This upright plate closes a forklift chassis at the rear and carries the lift mast. Datum: centreline (y, near side negative) and floor plate's top (z), in mm.

- Mast: eight M16 screws at y ±150, ±260, z 80 and 615. An upper outer screw may pull 15 kN.
- Inner side plates, inner faces at y ±321: they run past it up to z 175, and end at its front above.
- Outer walls: inner faces y ±435, up to z 275. Covers: y ±425 at z 748.
- Scanner view: 260 wide, z 0 to 30.
- Hoses: 100 × 70 at y −23, z 450.
- Grommets, 40: y ±356, z 244; y ±297, z 708.
- Battery leads, laid in from the near edge to y −346: 48 high at z 365, 24 at z 692.
- Lid hinges, M6: y ±15, ±175, ±205, z 720.
- Connector, M5: y −392, −364, z 597.
- Valves, M8: y −95, 135, z 315.
- 40 a year.

The mast's pull decides the thickness. An outer screw sits 61 mm from the side plate, so 15 kN bends the plate with 0.9 kN·m. Over a strip 100 mm high, 20 mm of plate sees about 137 MPa; 12 mm would see 380, beyond S235.

The plate is plasma-cut, then drilled and tapped in a jig. At 20 mm it holds every thread directly, so hinges, connector and valves need no nuts.

The outline follows the load. Up to 175 mm it fits between the inner side plates. Above that it widens to 870 mm and meets the outer walls, which take part of the moment. Between 265 and 335 mm it narrows to 836 mm, inside the leaning covers. An 8 mm relief hole at each inner step clears the side plate's edge.

The battery leads lie in notches open to the edge, so they go in with their ends fitted.

The part in FreeCAD (millimetres):

```python
"""Rear bulkhead, drawn flat: x is the brief's y, and y is the height over the ground, 65 more than the brief's z. The mast's side is at z = 20."""

import FreeCAD as App
import Part
from FreeCAD import Vector

PANEL_TOP = 815
PANEL_T = 2
LID_AT = (1145, 0, 850)
HINGE_Y = (-190, 0, 190)
HINGE_PITCH = 30
HINGE_DROP = 65
FLOOR_Z = 45
FLOOR_T = 20
WALL_Y = 435
WALL_TOP = 240
REAR_T = 20
REAR_HALF = 418
SHELF_Z = 740
SHELF_T = 5
CHEEK_Y = 321
WING_Z = (330, 400)
GROMMET = (40, 32)
SCAN_SLOT = (260, 30)
VALVE_AT = (20, 350)
VALVE_PITCH = 230
PLUG_AT = (-378, 600)
LEAD_Z, NOTCH_DEEP, NOTCH_H = (430, 757), 72, (48, 24)  # the battery connector's leads pass this plate in two notches
TIE_Z = (145, 680)
TIE_BOLTS = (-260, -150, 150, 260)
RAM_AT = (1255, 356)
RAM_Z = (295, 1660)
HOSE_Y = (-50, -32, -14, 4)
LOOM_AT = (1192, 297)
CLEAR = {3: 3.4, 4: 4.5, 5: 5.5, 6: 6.6, 8: 9, 10: 11, 12: 13.5, 16: 17.5, 20: 22}
SIDES = (-1, 1)
FLOOR_TOP = FLOOR_Z + FLOOR_T
SHELF_TOP = SHELF_Z + SHELF_T
EAR_Z = PANEL_TOP - PANEL_T
HOSE_MID = sum(HOSE_Y) / len(HOSE_Y)
PORT_Z, LEAF_SCREWS = RAM_Z[0] + 14, [y + s * HINGE_PITCH / 2 for y in HINGE_Y for s in SIDES]


def mirrored(half):
    """An outline that is symmetric about its second axis, from its right half."""
    return [*half, *[(-u, v) for u, v in reversed(half)]]


def outline(points):
    corners = [Vector(u, v, 0) for u, v in points]
    return Part.Face(Part.makePolygon([*corners, corners[0]]))


def holes(points, d):
    return [Part.makeCylinder(d / 2, REAR_T, Vector(u, v, 0)) for u, v in points]


def opening(centre, length, width, r):
    box = Part.makeBox(length, width, REAR_T, Vector(centre[0] - length / 2, centre[1] - width / 2, 0))
    return box.makeFillet(r, [e for e in box.Edges if e.BoundBox.ZLength > REAR_T / 2])


PLUG_SCREWS = [(PLUG_AT[0] + s * 14, PLUG_AT[1] + 62) for s in SIDES]

wall = outline(mirrored([(CHEEK_Y, FLOOR_TOP), (CHEEK_Y, WALL_TOP), (WALL_Y, WALL_TOP), (WALL_Y, WING_Z[0]), (REAR_HALF, WING_Z[1]), (REAR_HALF, EAR_Z)]))
wall = wall.extrude(Vector(0, 0, REAR_T))

cuts = holes([(s * CHEEK_Y, WALL_TOP) for s in SIDES], 8)  # relief for the inner side plates' edges
cuts.append(opening((0, FLOOR_TOP), SCAN_SLOT[0], 2 * SCAN_SLOT[1], 10))  # the rear scanner's view
cuts.append(opening((HOSE_MID, 515), 100, 70, 20))  # hoses to the carriage
for z, high in zip(LEAD_Z, NOTCH_H):
    cuts.append(opening((-REAR_HALF, z), 2 * NOTCH_DEEP, high, 10))
cuts += holes([(s * RAM_AT[1], PORT_Z) for s in SIDES], GROMMET[0])
cuts += holes([(s * LOOM_AT[1], SHELF_TOP + 28) for s in SIDES], GROMMET[0])
cuts += holes([(y, z) for y in TIE_BOLTS for z in TIE_Z], CLEAR[16])
cuts += holes([(y, LID_AT[2] - HINGE_DROP) for y in LEAF_SCREWS], 6)
cuts += holes(PLUG_SCREWS, 5)
cuts += holes([(VALVE_AT[0] + s * VALVE_PITCH / 2, VALVE_AT[1] + 30) for s in SIDES], 8)

result = wall.cut(cuts)
Part.show(result)
```
